- An incubator's inner glass door is shut by a knob whose tongue swings behind this part. The part draws the glass onto its gasket and holds it there.
- Datum: the point where the knob's axis meets the plane of the flat front of the cabinet's frame, 1.5 mm steel.
- The tongue is 18 mm wide and 3 mm thick and reaches 53 mm from the axis. It turns from upright to level, parallel to the frame.
- Its front face is 26 mm off the frame when the glass first touches the gasket, and must end at 23 mm.
- Level with the axis, the frame is free from 40 to 60 mm away from it. The closed outer door is 43.5 mm in front of the frame.
- Worst load: 90 N outward, half of what 3.7 mbar of gas puts on 0.49 m² of glass.
- During a 2 h sterilising cycle it sits beside hot glass and a door heater at 150 °C.
- Yearly need: 1,500.

The tongue must be pulled in by 3 mm and then rest. I make a hook whose 22 mm wide tab has a flat land, 5 mm wide, 23 mm above the frame. From the land, 20° ramps rise 3.1 mm to the tab's sides, so they catch the tongue where it first arrives.

Glass-filled PPS keeps about half its stiffness beside the hot glass, enough for so short a hook, and moulding gives ramps, tab and foot in one piece. A window through the foot lets the mould's steel stand under the tab, so the undercut needs no slide. The mould halves meet there on faces that lean by 4° and don't scrape.

The load may act 8 mm from the middle of the upright wall, which is about 26 mm wide and 2.6 mm thick below the tab. That gives 90 x 8 / (26 x 2.6² / 6) = 25 MPa, modest for this material. But in sharp inside corners, where the wall meets the tab and the top of the foot, the stress can more than double. So I round them by 0.8 mm; the tongue's end, 1.56 mm from the wall, still clears the upper one by 0.76 mm. The window's upright corners in the foot stay sharp, as a radius there would leave the mould a thin edge. Beside them the foot bends at 90 x 6 / (2 x 13 x 3² / 6) = 14 MPa, little more than half the wall's stress. The short corners at the tab's sides and at the wall's ends stay sharp too; they lie outside the load's way from the land to the screws. The wall widens toward the 52 mm foot, where two M4 screws sit 38 mm apart, clear of the window.

CAD program (CadQuery, mm):

```python
"""Keeper. The origin is on the frame's front, 48 mm to the left of the knob's axis; x points to that axis, y up and z away from the frame."""

import math

import cadquery as cq

TONGUE_T = 3
TONGUE_Y = -20
CATCH_Y = TONGUE_Y - TONGUE_T
KEEPER = (17, 52)
KEEPER_TAB = (22, 4.5)
KEEPER_WALL = 3
KEEPER_SCREW = 19
KEEPER_ROOT = 0.8  # radius where the wall meets the tab and the foot
DRAFT = 0.6
SHUT_OFF = 4


def drill(body, places, d, reach=5):
    return body.cut(cq.Workplane("XY").pushPoints(places).circle(d / 2).extrude(reach, both=True))


KEEPER_BACK, KEEPER_LEAD = -KEEPER[0] / 2 - 1, 3.2


def keeper_window(under, shut_off=DRAFT):
    """The steel that stands under the keeper's tab: its three free sides lean by shut_off, and ramps lead in from them."""
    height = under + KEEPER_LEAD
    back = KEEPER_BACK + KEEPER_WALL - 0.3
    front = back + KEEPER[0] + 1
    side = KEEPER_TAB[0] / 2 + 0.3
    back_lean = height * math.tan(math.radians(DRAFT))
    lean = height * math.tan(math.radians(shut_off))
    spread = KEEPER_LEAD * math.tan(math.radians(70))

    lengthwise = (
        cq.Workplane("XZ", origin=(0, KEEPER_TAB[0], 0))
        .polyline([(back, 0), (front + lean, 0), (front, height), (back + back_lean, height)])
        .close()
        .extrude(2 * KEEPER_TAB[0])
    )
    across = (
        cq.Workplane("YZ")
        .polyline([(-side - lean, 0), (side + lean, 0), (side, height), (-side, height)])
        .close()
        .extrude(2 * KEEPER[0], both=True)
    )
    ramps = (
        cq.Workplane("YZ", origin=(2 * KEEPER_BACK, 0, 0))
        .polyline([(-2.5, under), (2.5, under), (2.5 + spread, height), (-2.5 - spread, height)])
        .close()
        .extrude(2 * KEEPER[0])
    )
    ramps = ramps.intersect(
        cq.Workplane("XZ", origin=(0, KEEPER_TAB[0], 0))
        .polyline([(2 * KEEPER_BACK, under), (0, under), (spread, height), (2 * KEEPER_BACK, height)])
        .close()
        .extrude(2 * KEEPER_TAB[0])
    )
    # the steel's upper edge along the wall is rounded, which gives the tab its root
    steel = lengthwise.cut(ramps).faces("<X").edges("not(<Z or <Y or >Y)").fillet(KEEPER_ROOT)
    return steel.intersect(across)


under = -CATCH_Y
shut_off = SHUT_OFF

top = under + KEEPER_TAB[1]
outline = (
    cq.Sketch()
    .push([(KEEPER_BACK + KEEPER[0] / 2, 0)])
    .rect(*KEEPER)
    .reset()
    .vertices()
    .fillet(2)
)
plate = cq.Workplane("XY").placeSketch(outline).extrude(KEEPER_WALL, taper=1)

lean = 0.4
face = KEEPER_BACK + KEEPER_WALL + 0.4
wall = (  # with a toe that lies within the foot and carries the radius
    cq.Workplane("XZ", origin=(0, KEEPER[1] / 2, 0))
    .polyline(
        [
            (KEEPER_BACK, 0),
            (face + 2, 0),
            (face + 2, KEEPER_WALL),
            (face, KEEPER_WALL),
            (face - 0.8 * lean, top),
            (KEEPER_BACK + lean, top),
        ]
    )
    .close()
    .extrude(KEEPER[1])
    .edges(cq.NearestToPointSelector((face, 0, KEEPER_WALL)))
    .fillet(KEEPER_ROOT)
)
wide, narrow = KEEPER[1] / 2 - 2, KEEPER_TAB[0] / 2
wall = wall.intersect(
    cq.Workplane("YZ", origin=(2 * KEEPER_BACK, 0, 0))
    .polyline([(-wide, 0), (wide, 0), (narrow, top), (-narrow, top)])
    .close()
    .extrude(2 * KEEPER[0])
)

tab = (
    cq.Workplane("XY", origin=(KEEPER_BACK + 1, 0, under - KEEPER_ROOT))
    .rect(KEEPER[0] - 2, KEEPER_TAB[0], centered=(False, True))
    .extrude(KEEPER_TAB[1] + KEEPER_ROOT, taper=1)
)

part = plate.union(wall).union(tab).cut(keeper_window(under, shut_off))
part = drill(part, [(0, s * KEEPER_SCREW) for s in (-1, 1)], 4.5)

result = part
```
